The floor of an outdoor meter box, one each for 100,000 boxes a year. Datum: the box's rear outer face, its centreline and the floor's underside.

It fits between sides 200 apart inside, from the back wall's inner face at 1.5 to the cover's inner face at 87. The sides step inward from 66 forward, to 194.4 apart inside. Conduits enter the floor: up to 2 in at the centre, 43 from the rear, and up to 1-1/2 in at 66 either side, 36 from the rear. Others pass the back's centre and the sides, 36 from the rear, all 43 up; leave 35 clear round each axis for locknuts.

The cover's foot has a slot 38 x 3.5 centred on the floor's thickness. A bare steel latch on its face, 1.5 thick, swings down at x -6 to 10, lying 89.2 to 90.7 from the rear. The floor must catch it and earth the cover through it; it can spring back 0.6. Its rivet, at x 31.5, 5 up, ends in a 5.3 tail behind the cover. Water must drain, and our dies can't leave fine bridges between cuts.

A flat floor with four upturned flanges suits a progressive die, and its open corners are the drains. It is 1.5 mm galvanised DX51D. The flanges stand 14.5 high for spot welds. The side ones stop at 66, before the step, and back and sides are scalloped at 36 radius to clear the locknuts.

A tongue 34 wide runs out through the cover's slot to 98. Its own slot, 24 wide, takes the latch. The front edge of that slot is a shallow V, 90.1 from the rear at its ends and 92.1 at the middle, so it meets the latch's edge at x 10 and wedges it back. Kept free of paint, it should earth the cover without a strap; to be tested.

A 7 mm hole in the front flange clears the rivet's tail. The centre entry has six lanced rings and the outer two have five, each ring on one tie that widens with its size.

The model, in build123d:

```python
"""Bottom wall."""

from math import degrees, radians, sqrt
from build123d import *

T, R = 1.5, 1.5  # sheet and inside bend radius
RO = R + T
WIDTH = 203
DEPTH = 87
KNOCKOUT = (50, 44, 35, 28, 22)  # NEMA 250 conduit sizes 1-1/2 to 1/2 in
TIES = {63: 22, 50: 17, 44: 15, 35: 12, 28: 9, 22: 6}
KNOCKOUT_STEP = 0.9  # each ring is lanced and tipped this far about its tie
KNOCKOUT_Y, KNOCKOUT_Z = 43, 36
FLANGE_H, FLANGE_END, LIP_GAP, LIP_R = 14.5, 66, 40, 6
SCALLOP_R = 36  # room for a 1-1/2 in conduit's locknut round the back and side knockouts
TONGUE_W, TONGUE_END, TONGUE_R = 34, 98, 4
SLOT_W, SLOT_BACK, SLOT_ENDS, SLOT_APEX, SLOT_R = 24, 87.8, 90.1, 92.1, 0.8
TONGUE_SLOT = [(-SLOT_W / 2, -SLOT_BACK), (-SLOT_W / 2, -SLOT_ENDS), (0, -SLOT_APEX), (SLOT_W / 2, -SLOT_ENDS), (SLOT_W / 2, -SLOT_BACK)]
FLOOR_KNOCKOUTS = [((0, -43), (63, *KNOCKOUT)), ((-66, -36), KNOCKOUT), ((66, -36), KNOCKOUT)]
RIVET_RELIEF = 7
PIVOT = (31.5, 5)
UP = (Align.CENTER, Align.CENTER, Align.MIN)
CUT = Mode.SUBTRACT


def strip(run, t, start=0):
    """Section of a bent strip whose underside leaves (start, 0) along x; run: (straight, angle, inside radius)."""
    with BuildSketch() as section:
        with BuildLine():
            ends = []
            for side in (0, t):
                at, way = Vector(start, side), Vector(1, 0)
                for straight, angle, r in run:
                    if straight:
                        at = Line(at, at + way * straight) @ 1
                    if angle:
                        arc = JernArc(at, way, r + (t - side if angle > 0 else side), angle)
                        at, way = arc @ 1, arc % 1
                ends.append(at)
            Line(*ends)
            Line((start, 0), (start, t))
        make_face()
    return section.sketch


def knockout(face, sizes):
    """Lanced rings in the sheet that lies on face, tipped in turn up and down about their ties at -y."""
    for i, d in enumerate(sizes):
        with Locations(face):
            Cylinder(d / 2, 4 * T, mode=CUT)
        tie = Pos(0, -sqrt(d**2 - TIES[d] ** 2) / 2, T / 2)
        face = face * tie * Rot(degrees(KNOCKOUT_STEP / d) * (-1) ** i, 0, 0) * tie.inverse()
        with Locations(face):
            Cylinder(d / 2 + 0.05, T, align=UP)


def bottom_floor():
    """The flat of the bottom wall, between its bends, with the latch's tongue."""
    with BuildSketch() as floor:
        half = [(WIDTH / 2 - T - RO, -T - RO), (WIDTH / 2 - T - RO, RO - DEPTH), (LIP_GAP / 2, RO - DEPTH),
                (LIP_GAP / 2, RO + T - DEPTH), (TONGUE_W / 2, RO + T - DEPTH), (TONGUE_W / 2, -TONGUE_END)]
        Polygon(*[(-x, y) for x, y in half], *half[::-1], align=None)
        fillet(floor.vertices().group_by(Axis.Y)[0], TONGUE_R)
        Polygon(*TONGUE_SLOT, align=None, mode=CUT)
        fillet(floor.face().inner_wires()[0].vertices(), SLOT_R)
    return floor.sketch


half = WIDTH / 2 - T - RO
with BuildPart() as bottom:
    extrude(bottom_floor(), T)
    flange = strip([(0, 90, R), (FLANGE_H - RO, 0, 0)], T)
    with BuildSketch(Plane.XZ.offset(T + RO)):
        add(Pos(half, 0) * flange)
        mirror(about=Plane.YZ)
    extrude(amount=FLANGE_END - T - RO)
    with BuildSketch(Plane.YZ):
        add(Pos(-T - RO, 0) * flange)
        add(Pos(RO - DEPTH, 0) * flange.mirror(Plane.YZ))
    extrude(amount=half, both=True)
    with Locations(Pos(0, 0, KNOCKOUT_Y) * Rot(90, 0, 0)):
        Cylinder(SCALLOP_R, T + RO, align=UP, mode=CUT)
    with Locations(Pos(0, -KNOCKOUT_Z, KNOCKOUT_Y) * Rot(0, 90, 0)):
        Cylinder(SCALLOP_R, WIDTH, mode=CUT)
    with Locations((0, -DEPTH)):
        Box(LIP_GAP, 2 * RO, FLANGE_H, align=UP, mode=CUT)
    extrude(bottom_floor(), T)
    tips = bottom.edges().filter_by(Axis.Y).group_by(Axis.Z)[-1].group_by(Axis.Y)[0].sort_by(Axis.X)
    fillet(tips[1:3], LIP_R)
    for keep, turn in ((Keep.TOP, 0), (Keep.BOTTOM, 30)):  # a hole clears the latch's rivet; its foot turns with the bend
        with BuildPart(mode=CUT):
            with Locations(Pos(PIVOT[0], RO - DEPTH, RO) * Rot(90 + turn, 0, 0) * Pos(0, PIVOT[1] - RO + radians(turn) * (R + T / 3))):
                Cylinder(RIVET_RELIEF / 2, 2 * RO, align=UP)
            split(bisect_by=Plane.XY.offset(RO), keep=keep)
    for at, sizes in FLOOR_KNOCKOUTS:
        knockout(Pos(at) * Rot(0, 0, 180), sizes)

result = bottom.part
```
